Each front leg of a forklift is a welded box around one wheel. This part is the box's inner side. Measure x rearward from the fork face and z up from the floor.

- The axle is 25 mm in diameter, at x 105, z 70. It must line up with a second bore 110 mm away across the leg.
- The wheel carries 12.1 kN, half of it on this side.
- The leg is rooted at x 464, on a floor plate's edge from z 62 to 82 and on a bulkhead above it.
- A 6 mm roof closes the leg, its top at z 150. From x 81 it slopes down to (20, 112), then drops to z 53.
- A floor tongue joins the side from x 225 to 464, at z 62 to 82.
- Keep behind x 10 and at least 20 mm above the floor.

Indoor use on concrete. Quantity: 300 a year.

A flat plate is enough: 15 mm S355, laser-cut, with no bend. At the root it is 88 mm high. If it carried its 6.05 kN alone, the stress there would be 6,050 × 359 / 19,360 mm³ = 112 MPa. The roof and floor tongue lower that.

The lower edge follows the floor at z 62 for most of the leg, then dips to z 28 around the axle. It has to: the bore's lower edge is at z 57.5, and a straight edge at 62 would cut into it. The dip leaves 29.5 mm of steel below the bore. Its corners have 15 mm radii.

The nose follows the roof's slope, so the two can be welded along their edges.

Bearing pressure in the bore is 6,050 / (25 × 15) = 16 MPa, so no bush is needed. Welding would pull two finished bores out of line. The 25 mm in the program is therefore the finished size: the laser cuts the hole at 22 mm, which leaves 1.5 mm a side, and after the leg is welded both holes are bored in one line and reamed to 25 mm.

The part in OpenSCAD (millimetres):

```openscad
// Inner cheek.

$fn = 96;

CLEARANCE = 62;
BULK_X = 464;
CHEEK_T = 15;
LEG_TOP = 150;
LEG_NOSE = [[20, 53], [20, 112], [81, LEG_TOP]];
LEG_SOLE = [[212, CLEARANCE], [174, 28], [41, 28]];
AXLE_X = 105;
WHEEL_D = 140;
BEARING = [25, 62, 17];

function xy(p) = [p[0], p[1]];
function unit(v) = v / norm(v);

// Arc of radius r that rounds corner p between its neighbours a and b.
function corner(a, p, b, r) =
    let (
        u = unit(a - p),
        v = unit(b - p),
        half = acos(u * v) / 2,
        centre = p + unit(u + v) * r / sin(half),
        start = p + u * r / tan(half) - centre,
        from = atan2(start[1], start[0]),
        sweep = (cross(u, v) < 0 ? 1 : -1) * (180 - 2 * half),
        steps = ceil($fn * abs(sweep) / 360)
    )
    [for (i = [0 : steps]) centre + r * [cos(from + sweep * i / steps), sin(from + sweep * i / steps)]];

// A profile through corners [u, v] or [u, v, radius].
module outline(points) {
    n = len(points);
    polygon([
        for (i = [0 : n - 1])
            let (p = points[i])
            each len(p) == 3
                ? corner(xy(points[(i + n - 1) % n]), xy(p), xy(points[(i + 1) % n]), p[2])
                : [p]
    ]);
}

module leg_side(rear) {
    outline([
        each LEG_NOSE,
        [rear, LEG_TOP],
        [rear, CLEARANCE],
        for (p = LEG_SOLE) [p[0], p[1], 15]
    ]);
}

rotate([90, 0, 0])
    linear_extrude(CHEEK_T, center = true)
        difference() {
            leg_side(BULK_X);
            translate([AXLE_X, WHEEL_D / 2]) circle(d = BEARING[0]);
        }
```
